The lower body of a robotic mower carries everything and, under a sealed cover, stays dry in rain. 3,000 a year. From drive axle (x aft), middle (y) and lawn (z), in mm:

- Cover: plane z 175.
- Drives: axle z 135, flanges at y ±138, screws on a 54 square, motors 52 across.
- Castor stem: x -384; bushes 12 across, 10 long, flanges seated at z 79.5 and 144.
- Motor cup: 90 across, x -180, sliding 35 through the underside on 8 mm rods at (-240, ±27); spindle at x -251. Blade top z 68.
- Battery: 68 × 134 × 58, x -302.
- Wire coils: (-322, ±62), low.
- Main board: 90 × 210, x -82.
- Coil board: 120 × 28, (-196, 98). Radio module: (66, 55), screws 68 apart along x.
- Lift sensor: on top of the castor's tower, screws at y ±25.
- Wiper ring of the cup: under the belly, four screws on a 124 circle.
- M12 glands: rear wall at y 78, z 118; nose's right wall at x -297, z 148. M12 drain plug: (-22, 0), in the floor.
- Shell mounts: x -235 and 92, y ±150, z 175.
- Handle: x 68 and 98, y ±98; trailing fork: x 102; both under z 92.

Loads: 135 N lift at the handle, 12 N m per wheel, 600 N castor blow (estimate).

Bosses, ribs and seats at so many places, 3,000 times a year, call for one injection moulding. PP-GF30 is stiff, cheap and takes up little water. Walls are 3 thick with 1° of draft, and the mould parts on the sealing flange.

The motors' undersides are at z 109, so a flat belly at 112 would foul them. The drive bay therefore drops to z 92; the belly stays at 112 and leaves 44 over the blade for grass. A slide from each side forms the drive seats.

The castor's tower stands outside the seal, so its moving stem needs none. Two ribs, up to 3.6 thick, tie it to flange, nose wall and belly, and four more brace the bush tube. Their stress under the blow is an estimate, still to be tested.

One guide rod is pressed in. The other stands in a slot with 0.4 of float each way, so the rods can't jam the cup. Posts reach down to z 52 for the coils. Ribs hold the battery 6 above the inner floor.

The part in build123d (millimetres):

```python
"""Chassis tub. Set drilled to False for the bare moulding, without the holes for the two glands."""

import math
from build123d import *

SIDES = (-1, 1)
DRAFT, PIN_DRAFT, SEAT_LAND = 1.0, 0.6, 2.8
WALL = 3.0
AXLE_Z = 135
MOUNTS = [(-235, 150), (92, 150)]  # rubber mounts: x, y
HANDLE_SCREWS = [(68, 98), (98, 98)]
ROLLER_D = 65
CASTOR_X = -384
TRAILER_X = 102
FORK_HIGH = 43
FORK_SCREW_Y = 9.5
COLLAR = 3
FLOOR_Z = 92  # underside of the drive bay
CASTOR_BUSH = (10, 12, 10, 18)
CASTOR_TUBE = (18.6, 144)
LIFT_SCREW = 25
BUSH_FLANGE = 1
TUB = [(115, -122, 16), (115, 122, 16), (-275, 122, 50), (-348, 78, 24), (-348, -78, 24), (-275, -122, 50)]
RIM_Z, BELLY_Z, RAMP_X, FLANGE = 175, 112, (-58, -42), 16
COVER_SCREWS = [(125.5, 55), (60, 132.5), (-55, 132.5), (-160, 132.5), (-258, 132.5), (-358.5, 48)]
COVER_PEG_AT, COVER_PEG = (-210, 132.5), (5, 7)  # two pegs on the flange, in a hole and a slot, guide the cover onto seal and rods
TOWER_D, TOWER_Z = 40, 104
TOWER_RIB = (12, 3.6, 9)  # two ribs tie the castor's tower to flange, nose wall and belly: off the middle, thick, reach behind the nose
COIL_AT = (-322, 62)
COIL_POST = (34, 52)
COIL_Z = 64
NOSE_SLANT = math.degrees(math.atan2(TUB[2][1] - TUB[3][1], TUB[2][0] - TUB[3][0]))
GLANDS = {"lift": (*(0.7 * aft + 0.3 * ahead for aft, ahead in zip(TUB[2][:2], TUB[3][:2])), 148), "handle": (TUB[0][0], 78, 118)}  # in the nose's right wall and in the rear wall
GLAND_HEADINGS = {"lift": 90 + NOSE_SLANT, "handle": 0}
GLAND_HOLE = 12.2
DRAIN_AT = (-22, 0)
COMBS_X, COMB_SLOTS, LEAD_Z, LEAD_D = (-245, -157), (57, 66, 75), 151, 4  # the combs that keep the leads off the motor cup
DRIVE_Y = 138
DRIVE_SCREW = 27
DRIVE_RING = (54, 61)
GASKET_T = 3
BLADE_X = -180
HEIGHT_TRAVEL = 35
CUP_D = 90
CUP_Z = (92, 188)
CUP_LUG = 22
ROD_AT = (-240, 27)
ROD = (8, 90)
ROD_LUG = (161, 195)
ROD_PLAY, ROD_FLOAT, ROD_BOSS_GAP = 0.03, 0.4, 0.8  # a side, across the right rod's slot and along it; under the bushes at the lowest setting
SPINDLE_X = -251
SPINDLE_BOSS_Z = 124
SPINDLE_JOURNAL = (10, CUP_Z[1] - CUP_LUG - HEIGHT_TRAVEL)
SPINDLE_LEAD_IN = (1.5, 20)
WIPER = (87.8, 105, 4)
WIPER_GAP = 3.4
WIPER_SCREW_R = 62
WIPER_SCREWS = 4
WIPER_PHASE = 45
PACK_X, PACK, PACK_Z, PACK_LEAD_D = -302, (68, 134, 58), 121, 6  # in the nose, where it keeps the castor on the lawn up a bank
STRAP_FOOT_Z = PACK_Z + 6
STRAP_SCREW_Y = 81
MAIN_AT = (-82, 0, 127)
MAIN_SCREWS = [(-39, 99), (17, 99), (-39, 27), (17, 27)]
FRONT_AT = (-196, 98, 125)
FRONT_TURN = -90
FRONT_SCREWS = [(0, 55)]
RADIO_AT = (66, 55, 105)
RADIO_SCREW = 34


def tan(degrees):
    return math.tan(math.radians(degrees))


def polar(r, degrees, centre=(0, 0)):
    return centre[0] + r * math.cos(math.radians(degrees)), centre[1] + r * math.sin(math.radians(degrees))


def both(points):
    """Each point on the left and on the right, or once if it lies in the middle."""
    return [(p[0], s * p[1], *p[2:]) for p in points for s in (SIDES if p[1] else [1])]


def rect(x0, x1, y0, y1, r=0):
    return [(x0, y0, r), (x1, y0, r), (x1, y1, r), (x0, y1, r)]


def outline(corners, grow=0.0):
    """The face inside corners (u, v) or (u, v, radius), with its sides moved out by grow."""
    if sum(a[0] * b[1] - b[0] * a[1] for a, b in zip(corners, corners[1:] + corners[:1])) < 0:
        corners = corners[::-1]
    points, turns = [Vector(*c[:2]) for c in corners], []
    for i, p in enumerate(points):
        come, go = (p - points[i - 1]).normalized(), (points[(i + 1) % len(points)] - p).normalized()
        out = Vector(come.Y + go.Y, -come.X - go.X) / (1 + come.dot(go))
        way, r = math.copysign(1, come.cross(go).Z), corners[i][2] if len(corners[i]) > 2 else 0
        p, r = p + out * grow, r and max(r + way * grow, 0.5)
        back = r * math.sqrt((1 - come.dot(go)) / (1 + come.dot(go)))
        turns.append((p - come * back, p + out.normalized() * way * r * (1 - out.length), p + go * back, r))
    edges = []
    for i, (a, middle, b, r) in enumerate(turns):
        edges += [Edge.make_line(turns[i - 1][2], a)] + ([Edge.make_three_point_arc(a, middle, b)] if r else [])
    return Face(Wire(edges))


def slab(face, z0, z1, draft=0.0):
    """A prism along z that narrows by its draft from z0 toward z1."""
    face = outline(face) if isinstance(face, list) else face
    way = Vector(0, 0, abs(z1 - z0))
    solid = Solid.extrude_taper(face, way, draft) if draft else Solid.extrude(face, way)
    return (solid if z1 > z0 else solid.mirror(Plane.XY)).translate((0, 0, z0))


def across(face, y0, y1, draft=0.0):
    """The same along y, from an outline in x and z."""
    return slab(face, -y0, -y1, draft).rotate(Axis.X, 90)


def post(x, y, d, z0, z1, draft=0.0):
    """A round post or core pin, d across at z0, that narrows by its draft toward z1 (widens, if negative)."""
    base, high = Plane((x, y, z0), (1, 0, 0), (0, 0, math.copysign(1, z1 - z0))), abs(z1 - z0)
    return Solid.make_cone(d / 2, d / 2 - high * tan(draft), high, base) if draft else Solid.make_cylinder(d / 2, high, base)


def core_pin(x, y, d, mouth, tip):
    """The drafted pin that forms a hole for a thread-cutting screw; it is d across at half its length."""
    return post(x, y, d + abs(tip - mouth) * tan(PIN_DRAFT), mouth, tip, PIN_DRAFT)


def seat(x, y, d, floor, mouth):
    """The core of a press fit: a parallel land at its floor, and draft from there to its mouth."""
    way, long = math.copysign(1, mouth - floor), abs(mouth - floor)
    profile = [(0, 0), (d / 2, 0), (d / 2, SEAT_LAND), (d / 2 + (long - SEAT_LAND) * tan(PIN_DRAFT), long), (0, long)]
    return turned([(r, floor + way * z) for r, z in profile]).translate((x, y, 0))


def peg(x, z, d, y0, y1, draft=0.0):
    """A round post along y, placed by x and z."""
    return post(x, z, d, -y0, -y1, draft).rotate(Axis.X, 90)


def turned(profile):
    """A solid of revolution about z, from corners (radius, z) or (radius, z, corner radius)."""
    return Solid.revolve(outline(profile).rotate(Axis.X, 90), 360, Axis.Z)


def pair(*solids):
    """The right-hand solids and their mirror images."""
    return [*solids, *(s.mirror(Plane.XZ) for s in solids)]


def hollow_post(x, y, d, bore, z0, z1, deep=None):
    """A screw boss that stands from z0 to z1, and the core pin that enters its free end."""
    way = math.copysign(1, z1 - z0)
    return post(x, y, d, z0 - way, z1, PIN_DRAFT), core_pin(x, y, bore, z1 + way, z1 - way * (deep or abs(z1 - z0)))


def on_board(at, points, turn=0):
    return [tuple(Vector(*at[:2]) + Vector(*p).rotate(Axis.Z, turn))[:2] for p in both(points)]


def board_screws():
    """Where the main board and the coil board lie on their bosses."""
    return [(x, y, at[2]) for at, screws, turn in ((MAIN_AT, MAIN_SCREWS, 0), (FRONT_AT, FRONT_SCREWS, FRONT_TURN)) for x, y in on_board(at, screws, turn)]


def wiper_screws():
    return [polar(WIPER_SCREW_R, WIPER_PHASE + 360 * k / WIPER_SCREWS, (BLADE_X, 0)) for k in range(WIPER_SCREWS)]


def drive_screws():
    return [(sx * DRIVE_SCREW, sy * DRIVE_SCREW) for sx in SIDES for sy in SIDES]


def tub_body(wall=0.0):
    """The outside of the tub, or the room inside it, with the two coil posts."""
    belly, floor, top = BELLY_Z + wall, FLOOR_Z + wall, RIM_Z + wall
    body = slab(outline(TUB, -wall + wall * tan(DRAFT)), top, floor, DRAFT)
    body = body.cut(across([(-400, 0), (RAMP_X[1] + wall / 2, 0), (RAMP_X[1] + wall / 2, floor), (RAMP_X[0] + wall / 2, belly, 6), (-400, belly)], -200, 200))
    body = body.fillet(6 - wall, [e for e in body.edges() if all(v.Z < belly + 0.1 for v in e.vertices()) and len({round(v.Y) for v in e.vertices()} & {0}) == 0 and abs(e.center().Y) + abs(e.center().X + 50) > 30])
    d, foot = COIL_POST
    well = turned([(0, foot + wall), (d / 2 - wall - 1.2, foot + wall, 8 - wall), (d / 2 - wall, belly + 1), (0, belly + 1)])
    return body.fuse(*(well.translate((x, y, 0)) for x, y in both([COIL_AT])))


def gland_place(use):
    """The outside of the tub's leaning wall at a gland, with z pointing out."""
    x, y, z = GLANDS[use]
    out = Vector(*polar(1, GLAND_HEADINGS[use]))
    return Plane(Vector(x, y, z) - out * (RIM_Z - z) * tan(DRAFT), (-out.Y, out.X, 0), out - Vector(0, 0, tan(DRAFT))).location


def castor_tube():
    """The heights at which the flanges of the two castor bushes seat."""
    return ROLLER_D / 2 + FORK_HIGH + COLLAR + BUSH_FLANGE, CASTOR_TUBE[1]


def rod_slot(floor, mouth):
    """The right guide rod stands in a slot at each end, so that it finds the distance of the cup's bushes."""
    (x, y), r = ROD_AT, ROD[0] / 2 + ROD_PLAY
    return slab(rect(x - r, x + r, y - r - ROD_FLOAT, y + r + ROD_FLOAT, r - 0.1), floor, mouth, -0.5)


def spindle_bore():
    """The bore of the height spindle in the belly; its mouth leads the O-ring in."""
    r, (long, angle) = SPINDLE_JOURNAL[0] / 2 + 0.1, SPINDLE_LEAD_IN
    profile = [(0, BELLY_Z - 1), (r + (long + 1) * tan(angle), BELLY_Z - 1), (r, BELLY_Z + long), (r, SPINDLE_BOSS_Z + 1), (0, SPINDLE_BOSS_Z + 1)]
    return turned(profile).translate((SPINDLE_X, 0, 0))


def cable_comb(x, side):
    """The inner slot of the left combs takes the pack's lead."""
    leads = (PACK_LEAD_D if side < 0 else LEAD_D, LEAD_D, LEAD_D)
    comb = slab(rect(x - 1.3, x + 1.3, COMB_SLOTS[0] - leads[0] / 2 - 3, COMB_SLOTS[-1] + 5), BELLY_Z + WALL - 1, LEAD_Z + LEAD_D, 0.5)
    comb = comb.cut(*(slab(rect(x - 3, x + 3, y - d / 2, y + d / 2), LEAD_Z - d / 2, LEAD_Z + 2 * LEAD_D, -DRAFT) for y, d in zip(COMB_SLOTS, leads)))
    return comb if side > 0 else comb.mirror(Plane.XZ)


def drive_core():
    """The opening for the right gearmotor."""
    return peg(0, AXLE_Z, DRIVE_RING[0] + 0.1, DRIVE_Y + 2, TUB[1][1] - WALL - 3, 0.5)


drilled = True

belly, floor, under = BELLY_Z + WALL, FLOOR_Z + WALL, RIM_Z - WALL
swivel = castor_tube()
wall_y = TUB[1][1]
with BuildPart() as tub:
    add(tub_body())
    # Sealing flange, with ears for the rubber mounts and the castor tower
    with BuildSketch(Plane.XY.offset(under)):
        add(outline(TUB, FLANGE))
        for x, y in both(MOUNTS):
            add(outline(rect(x - 13, x + 13, y * 0.8, y * 1.08, 10)))
        add(outline(rect(CASTOR_X - TOWER_D / 2 - 1.5, TUB[3][0] + 10, -LIFT_SCREW - 6, LIFT_SCREW + 6, 21)))
    extrude(amount=WALL)
    add([post(CASTOR_X, 0, TOWER_D, under, TOWER_Z, DRAFT), *pair(post(*COVER_PEG_AT, COVER_PEG[0], RIM_Z, RIM_Z + COVER_PEG[1], 3))])
    off, thick, reach = TOWER_RIB
    add(pair(slab(rect(CASTOR_X, TUB[3][0] + reach, off - thick / 2, off + thick / 2), under, BELLY_Z, 0.5)))
    for x, y in MOUNTS:
        for dx in (-9, 9):
            add(pair(slab(rect(x + dx - 1.5, x + dx + 1.5, wall_y - 2.5, y + 10), under, under - 30, 0.5).split(Plane((x, y + 9, under - 1), z_dir=(0, 0.7, -1)), Keep.BOTTOM)))
    # Seats of the two drive units
    mount = [peg(0, AXLE_Z, DRIVE_RING[1] + 0.4, wall_y - 2, DRIVE_Y - 0.8 * GASKET_T, 0.5)]
    for x, z in drive_screws():
        web = across(outline(rect(DRIVE_RING[0] / 2 + 1, DRIVE_SCREW * math.sqrt(2), -1.5, 1.5)).rotate(Axis.Z, math.degrees(math.atan2(z, x))), wall_y - 2, DRIVE_Y - 3, 0.5)
        mount += [peg(x, AXLE_Z + z, 10.4, wall_y - 2, DRIVE_Y, 0.5), web.translate((0, 0, AXLE_Z))]
    add(pair(*mount))
    add([tub_body(WALL), post(CASTOR_X, 0, TOWER_D - 2 * WALL, RIM_Z + 1, TOWER_Z + WALL, DRAFT)], mode=Mode.SUBTRACT)
    # Bosses: cover, lift sensor, boards, radio, strap, guide rods, coils
    bosses = [hollow_post(x, y, 7.6, 2.8, under, under - 9, 13) for x, y in both(COVER_SCREWS)]
    bosses += [hollow_post(CASTOR_X, s * LIFT_SCREW, 6.4, 2.3, under, under - 6, 10) for s in SIDES]
    bosses += [hollow_post(x, y, 6.4, 2.3, belly, z) for x, y, z in board_screws()]
    bosses += [hollow_post(RADIO_AT[0] + s * RADIO_SCREW, RADIO_AT[1], 6.4, 2.3, floor, RADIO_AT[2]) for s in SIDES]
    bosses += [hollow_post(PACK_X, s * STRAP_SCREW_Y, 7.6, 2.8, belly, STRAP_FOOT_Z, 12.3) for s in SIDES]
    boss_z = ROD_LUG[0] - BUSH_FLANGE - HEIGHT_TRAVEL - ROD_BOSS_GAP
    seats = post(ROD_AT[0], -ROD_AT[1], ROD[0] - 0.07, boss_z + 1, belly), rod_slot(belly, boss_z + 1)
    bosses += [(post(x, y, 15, belly - 1, boss_z, PIN_DRAFT), pin) for (x, y), pin in zip(both([ROD_AT]), seats)]
    bosses += [hollow_post(x, y, 8, 2.8, COIL_POST[1] + WALL, COIL_Z) for x, y in both([COIL_AT])]
    add([boss for boss, pin in bosses])
    # Blind bosses for the screws that come from below
    blind = [(x, y, FLOOR_Z, 10, 3.9, 15) for x, y in both(HANDLE_SCREWS)] + [(TRAILER_X, s * FORK_SCREW_Y, FLOOR_Z, 9.6, 3.9, 18) for s in SIDES]
    blind += [(x, y, BELLY_Z - WIPER_GAP, 7.6, 2.8, 12.5) for x, y in wiper_screws()]
    add([post(x, y, d, z + 1 + WIPER_GAP * (z > FLOOR_Z), z + deep + 2.5, 0.5) for x, y, z, d, bore, deep in blind])
    add([post(x, y, 7.6, BELLY_Z + 1, BELLY_Z - WIPER_GAP, 0.5) for x, y in wiper_screws()])
    # Collar round the motor cup, rim round its wiper, boss of the height spindle, ribbed tube of the castor
    add([post(BLADE_X, 0, CUP_D + 9.4, belly - 1, belly + 12, DRAFT), post(SPINDLE_X, 0, 17, belly - 1, SPINDLE_BOSS_Z, DRAFT)])
    add(post(BLADE_X, 0, WIPER[1] + 5.6, BELLY_Z + 1, BELLY_Z - 2.6, 2).cut(post(BLADE_X, 0, WIPER[1] + 1.6, BELLY_Z - 3, BELLY_Z + 2, 2)))
    add([post(CASTOR_X, 0, CASTOR_TUBE[0], TOWER_Z + 1, z, 0.5) for z in swivel])
    with Locations((CASTOR_X, 0)), PolarLocations(0, 4, 45):
        add(slab(rect(7, TOWER_D / 2 - WALL + 0.8, -1.1, 1.1), TOWER_Z + 1, swivel[1] - CASTOR_BUSH[2], 0.5))
    # Bed and fence of the battery; ribs across the belly; cable combs
    x, (long, wide, _) = PACK_X, PACK
    add([slab(rect(x + dx - 1.1, x + dx + 1.1, -45, 45), belly - 1, PACK_Z, DRAFT) for dx in (-24, 0, 24)])
    add([slab(rect(x + s * (long / 2 + 0.4), x + s * (long / 2 + 2.8), y - 12, y + 12), belly - 1, PACK_Z + 10, 0.5) for s in SIDES for y in (-40, 40)])
    add(pair(slab(rect(x - 4, x + 28, wide / 2 + 0.4, wide / 2 + 2.8), belly - 1, PACK_Z + 10, 0.5)))
    add(pair(slab(rect(-266, -62, 64.9, 67.1), belly - 1, belly + 7, 0.5)))
    add([slab(rect(x - 1.1, x + 1.1, -120, 120), belly - 1, belly + 7, 0.5) for x in (-266, -100)])
    add([cable_comb(x, s) for x in COMBS_X for s in SIDES])
    # Holes
    add([pin for boss, pin in bosses], mode=Mode.SUBTRACT)
    add([core_pin(x, y, bore, z - 1, z + deep) for x, y, z, d, bore, deep in blind], mode=Mode.SUBTRACT)
    add([post(BLADE_X, 0, CUP_D + 3.4, belly + 13, BELLY_Z - 1, DRAFT), spindle_bore()], mode=Mode.SUBTRACT)
    add([post(*DRAIN_AT, GLAND_HOLE, FLOOR_Z - 1, floor + 1), *(post(x, y, 6.6, under - 1, RIM_Z + 1) for x, y in both(MOUNTS))], mode=Mode.SUBTRACT)
    _, outside, long, _ = CASTOR_BUSH
    add([post(CASTOR_X, 0, outside - 0.3, swivel[1], swivel[0], 0.5), seat(CASTOR_X, 0, outside - 0.06, swivel[0] + long - 0.5, swivel[0] - 1),
         seat(CASTOR_X, 0, outside - 0.06, swivel[1] - long + 0.5, swivel[1] + 1)], mode=Mode.SUBTRACT)
    with Locations((CASTOR_X, 0)), PolarLocations(12.6, 4):  # drains of the tower
        add(post(0, 0, 3, TOWER_Z - 1, TOWER_Z + WALL + 1), mode=Mode.SUBTRACT)
    if drilled:
        add([post(0, 0, GLAND_HOLE, 1, -WALL - 1).moved(gland_place(use)) for use in GLANDS], mode=Mode.SUBTRACT)
    add(pair(drive_core(), *(peg(x, AXLE_Z + z, 4.05, DRIVE_Y + 1, wall_y + 0.5, PIN_DRAFT) for x, z in drive_screws())), mode=Mode.SUBTRACT)

result = tub.part
```
